- Carries the single front castor of a 175 kg floor robot below its floor plate.
- Datum: the castor's swivel axis, and the top of its mounting plate.
- Castor plate: 100 wide, 85 long, four M8 bolts at 80 × 60 mm.
- The floor plate's flat underside is 80 mm above the datum. A cross tube under it has its front face 41 mm behind the axis.
- Two round guards move up and down beside the part. Keep 147 mm away from their axes, which are 149 mm to each side and 165 mm behind.
- Load: 1,700 N upward, 30 mm off the axis in any direction.
- A welded apron stands across the front. Its back face is 82 mm ahead of the axis, and it reaches from the floor plate down to 9 mm above the datum. The bumper's carrier under it reaches back to 74 mm ahead of the axis.
- Nuts must be reachable from the front, behind the apron.
- Wet floor, splashes of acidic agent. 1,000 a year.

The castor needs a flat seat 80 mm below the floor plate and free access to four nuts. A channel folded from 5 mm S235 does both in one piece: laser-cut, two bends, then welded by its upper edges and powder-coated with the frame. Its front end stays open for the spanner. The apron leaves a gap of 38 mm there, so a short 13 mm spanner goes in from the side and holds the nuts, the rear pair first, while the bolts are turned from below.

The guards set the width. At 137 mm outside, the rear corners are 147.8 mm from the guard axes, just beyond the limit. Inside the 6 mm bends that leaves 115 mm flat, enough for nuts 80 mm apart. The length of 85 mm ends against the cross tube.

The worst case is the castor swung about 35° from straight. The front or rear pair of bolts then takes about 1,550 N, which bends its half of the web with 25.3 N m. Across the one 9 mm hole in that half the section modulus is 140 mm³, so the stress is 181 MPa, 77% of the yield strength.

The model, in FreeCAD:

```python
"""Castor bracket.
The origin is on the floor, under the middle of the drive axle; the front is toward -y, and z points up. The brief's datum lies at (0, CASTOR_Y, CASTOR_H), which is (0, -408, 100)."""

import FreeCAD as App
import Part
from FreeCAD import Vector

CASTOR_Y = -408
CASTOR_H = 100
CASTOR_HOLES = (80, 60)
BASE_Z, CASTOR_T = 180, 5
TUBE = 30
CROSS_Y = (-352, -120)
CLEAR = {3: 3.4, 4: 4.5, 5: 5.5, 6: 6.6, 8: 9}
WALL_X = 66  # middle of the upright walls
BEND_R = 6  # inside radius


def rounded_block(half, bottom, top, start, end, r):
    """A block between two y, with its two lower long edges rounded."""
    block = Part.makeBox(2 * half, end - start, top - bottom, Vector(-half, start, bottom))
    edges = [e for e in block.Edges
             if abs(e.CenterOfMass.z - bottom) < 1e-3 and abs(abs(e.CenterOfMass.x) - half) < 1e-3]
    return block.makeFillet(r, edges)


def grid(at, pitch):
    return [(at[0] + i * pitch[0] / 2, at[1] + j * pitch[1] / 2) for i in (1, -1) for j in (1, -1)]


start, end = CASTOR_Y - 44, CROSS_Y[0] - TUBE / 2
outside = rounded_block(WALL_X + CASTOR_T / 2, CASTOR_H, BASE_Z, start, end, BEND_R + CASTOR_T)
inside = rounded_block(WALL_X - CASTOR_T / 2, CASTOR_H + CASTOR_T, BASE_Z + 10, start - 10, end + 10, BEND_R)
bracket = outside.cut(inside)

holes = [Part.makeCylinder(CLEAR[8] / 2, 16, Vector(x, y, CASTOR_H - 8))
         for x, y in grid((0, CASTOR_Y), CASTOR_HOLES)]
bracket = bracket.cut(holes)

result = bracket
Part.show(result)
```
